Under a vacuum pump's body, each of four rubber buffers needs a holder that turns into a hard stop if the rotor seizes. Heights are from the body's underside.

- The body has a Ø31 mm pocket, 10 mm deep, with an M8 thread in the middle of its floor.
- The buffer is Ø25 × 15 mm. Its upper end is bare rubber and must be gripped; its lower face lies 11 mm below the underside. No screw may be tightened through the rubber.
- A steel stop under the buffer has a Ø26 mm head, 11 to 15 mm below the underside, on a Ø21 mm stem. Normally the holder must clear it. In a seizure it must be caught sideways, at an estimated 4.2 kN still to be tested, and must not pull out.
- The foot plate is 24 mm below the underside and must stay clear as the buffer settles.
- Quantity: 2,000 a year.

Pocket, buffer and stop are all round and share an axis, so I turn a cup from 303 stainless bar.

The cup's top fits the pocket and carries the side load there, so the screw need not. One countersunk M8 goes up through the 6 mm floor and is tightened metal to metal before the rubber goes in. Its flush head leaves the buffer a flat seat. A Ø24.6 recess, 3 mm deep, grips the Ø25 rubber; below it the bore opens to Ø27, so the rubber can bulge.

That bore leaves the stop's head 0.5 mm free all round. In a seizure the head meets the skirt 12.5 mm below its thin root: 4,200 N × 12.5 mm / 1,210 mm³ = 43 MPa in bending for the tube as a whole. The head's narrow contact bends the 1.95 mm wall far harder: a free ring 20 mm long would see 0.24 × 4,200 N × 14.5 mm / 12.7 mm³ = 1,150 MPa. The root and the wall's settling round the head relieve that, but I expect it to pass 303's yield, about 240 MPa, and leave a dent. The test at 4.2 kN must show that the skirt still holds the stop, and a cap that has caught a seizure is replaced.

A groove near the mouth takes a constant-section retaining ring for a 27 mm bore, 28.4 × 23 × 1.2 mm, which sits 1.8 mm under the head and stops it pulling out. A ring with lugs won't do: they reach about 4 mm inward, and the stem leaves 3 mm. The skirt ends 3.5 mm above the foot plate.

CAD program (CadQuery, mm):

```python
"""Buffer cap. Spigoted into the body, and screwed tight up its empty bore. If the rotor seizes, its skirt bears on the buffer stop and its ring holds that in; z points down from the pocket's floor, 10 mm above the body's underside."""

import cadquery as cq

BUFFER_CAP_D = 31
BUFFER_CAP_H = 30.5
BUFFER_D = 25
BUFFER_THREAD = 8
BUFFER_CAP_BORE = 27
BUFFER_CAP_T = 6
BUFFER_SEAT = BUFFER_D - 0.4, 3  # grips the rubber's end: diameter and depth
STOP_RING = (23, 28.4, 1.2)
STOP_GROOVE = (26.7, 28)
METRIC = {3: (0.5, 3.4, 5.5, 2.5, 6.5), 4: (0.7, 4.5, 7, 3, 8), 5: (0.8, 5.5, 8.5, 4, 9), 6: (1, 6.6, 10, 5, 11), 8: (1.25, 9, 13, 6, 15)}

r, inside, seat, mouth = BUFFER_CAP_D / 2 - 0.05, BUFFER_CAP_BORE / 2, BUFFER_SEAT[0] / 2, BUFFER_CAP_T + BUFFER_SEAT[1]
cap = (
    cq.Workplane("XZ")
    .polyline([(0, 0), (r, 0), (r, BUFFER_CAP_H), (inside, BUFFER_CAP_H), (inside, mouth + 1.5), (seat, mouth), (seat, BUFFER_CAP_T), (0, BUFFER_CAP_T)])
    .close()
    .revolve(360, (0, 0), (0, 1))
    .edges(cq.selectors.NearestToPointSelector((0, 0, BUFFER_CAP_T)))
    .fillet(0.5)
    .edges(cq.selectors.RadiusNthSelector(-1))
    .fillet(0.5)
)
cap = (
    cap.copyWorkplane(cq.Workplane("XY", origin=(0, 0, BUFFER_CAP_T)))
    .pushPoints([(0, 0)])
    .cskHole(METRIC[BUFFER_THREAD][1], 2 * 1.12 * BUFFER_THREAD, 90)
)
groove = (
    cq.Workplane("XY", origin=(0, 0, STOP_GROOVE[0]))
    .circle(STOP_RING[1] / 2)
    .extrude(STOP_GROOVE[1] - STOP_GROOVE[0])
)

result = cap.cut(groove)
```
